One of the two side walls of a gearbox at the root of a robot arm; 40 a year. Datum: shaft A, x and y in mm.

- Flanged bushes, 12 outside, for shafts A and B (−34, −36)
- Water pipe, 10 across: (30, −35); its flange's M4 screw: (30, −52)
- M4 screws into the arm's base: (30, −16), (30, 6)
- M3 screws into cross plates: (−14, −62), (−14, −51), (−48.5, −64), (−48.5, −54); into a motor plate: (−48.5, −12), (−14, −23)
- Pressed stop pins: 4 mm at (15.8, 16.2); 5 mm at (−42.2, −18.2), (−30.5, −55.3)

Links sweep 1.2 mm above the outer face, so nothing but bush flanges, pins and the pipe's flange may stand up there. A cover wraps the edges, with three M3 screws into each of the two ends: at x −35, −7 and 3 where y is lowest, and at x −22, −7 and 3 where it is highest. Stay within x −58 to 42, y −74 to 27, and below the line y = x + 58, where a hand passes. Gears load a bush with 350 N, a stop pin takes 400 N. Damp, greased inside.

Everything here is a hole in one plane, so it is a flat plate: laser-cut, then reamed, tapped and countersunk in a jig, which holds the shafts' distance.

The cover's screws set the thickness. They go into the edge, and 6 mm leaves 1.5 mm beside an M3 thread. Aluminium 6061-T6 is then strong enough. 350 N on a 12 mm bush seat makes only 350 / (12 × 6) = 5 MPa. The 5 mm stop pins load the plate hardest: a crank meets them about 10 mm above the outer face, 13 mm from the middle of the hole, so 400 N presses the hole's edge with 400 / (5 × 6) + 6 × 400 × 13 / (5 × 6²) = 187 MPa. The T6 temper yields at about 275 MPa, so it holds; a softer temper would not do. It also stands the damp without paint.

The links pass close outside, so all the screws that hold base, cross plates and motor plate are countersunk on that face. The stop pins' holes are 0.02 mm under size, for a press fit.

The outline is 92 × 93 mm with one corner cut off at 45°, where the hand passes. The two corners at the low end are rounded by 4 mm, so that the cover can lie close round the edge.

The part in CadQuery (millimetres):

```python
"""Gear side plate. Shaft A, the brief's datum, stands at x = 184, y = 16; z = 0 is the inner face, and the links pass above z = 6."""

import cadquery as cq

CLEAR = {3: 3.4, 4: 4.5}  # clearance holes of metric screws
PITCH = {3: 0.5}


def beside_link(joint, angle, at):
    place = cq.Location((*joint, 0), (0, 0, 1), angle) * cq.Location((*at, 0))
    return place.toTuple()[0][:2]


def blind(d, depth):
    """A blind tapped hole along +y: the thread, then the tap drill's run-out and point."""
    core, more = (d - PITCH[d]) / 2, 3 * PITCH[d]
    return (
        cq.Workplane("XY")
        .polyline([(0, 0), (d / 2, 0), (d / 2, depth), (core, depth), (core, depth + more), (0, depth + more + 0.6 * core)])
        .close()
        .revolve(360, (0, 0), (0, 1))
    )


hand_stop_d = 4
joint_a, joint_b = (184, 16), (150, -20)
press_angle = 95
crank_angle = 185
press_range, crank_range = (-8, 44), (-35, 60)
box_xs = (130, 222)
box_ys = (-54, 39)
box_t = 6
box_slant = 23  # the corner that the hand passes
base_x = 206
base_mid = (base_x + box_xs[1]) / 2
pipe_at = (base_mid, -19)
pipe_d = 10
pipe_screw_y = 17
base_screws = [(base_mid, 0), (base_mid, 22)]
cover_screw_xs = ((149, 177, 187), (162, 177, 187))  # on the end away from the hand, and on the other
press_spacers = [(135.5, 4), (170, -7)]
worm_plate_x, bush_plate_x = 167, 132.5
worm_plate_screws, bush_plate_screws = (-46, -35), (-48, -38)
press_stop_at = beside_link(joint_a, press_angle + press_range[0], (17, -14.95))
crank_stop_ats = [beside_link(joint_b, crank_angle + end, (16, side * 11.3)) for end, side in zip(crank_range, (-1, 1))]
crank_stop_d, cover_thread = 5, 6

small_screws = [
    *((worm_plate_x + box_t / 2, y) for y in worm_plate_screws),
    *((bush_plate_x + box_t / 2, y) for y in bush_plate_screws),
    *press_spacers,
]

plate = (
    cq.Workplane("XY")
    .polyline([
        (box_xs[0], box_ys[0]),
        (box_xs[1], box_ys[0]),
        (box_xs[1], box_ys[1]),
        (box_xs[0] + box_slant, box_ys[1]),
        (box_xs[0], box_ys[1] - box_slant),
    ])
    .close()
    .extrude(box_t)
)
plate = plate.faces(">(-1,1,0)").edges("|Z").fillet(8)
plate = plate.edges("|Z and <Y").fillet(4)
plate = plate.edges("|Z and >X and >Y").fillet(0.5)

# shafts, pipe, stops and the pipe's screw
top = cq.Workplane("XY", origin=(0, 0, box_t))
for spots, d in (
    ([joint_a, joint_b], 12),
    ([pipe_at], pipe_d + 0.1),
    ([press_stop_at], hand_stop_d - 0.02),
    (crank_stop_ats, crank_stop_d - 0.02),
    ([(pipe_at[0], pipe_at[1] - pipe_screw_y)], 4),
):
    plate = plate.copyWorkplane(top).pushPoints(spots).hole(d)

# clearance holes for ISO 10642 screws
for spots, d in ((base_screws, 4), (small_screws, 3)):
    plate = plate.copyWorkplane(top).pushPoints(spots).cskHole(CLEAR[d], 2 * 1.13 * d, 90)

# tapped holes for the cover, in the plate's edges
tapped = blind(3, cover_thread)
for xs, y, turn in zip(cover_screw_xs, box_ys, (0, 180)):
    for x in xs:
        plate = plate.cut(tapped.rotate((0, 0, 0), (0, 0, 1), turn).translate((x, y, box_t / 2)))

result = plate
```
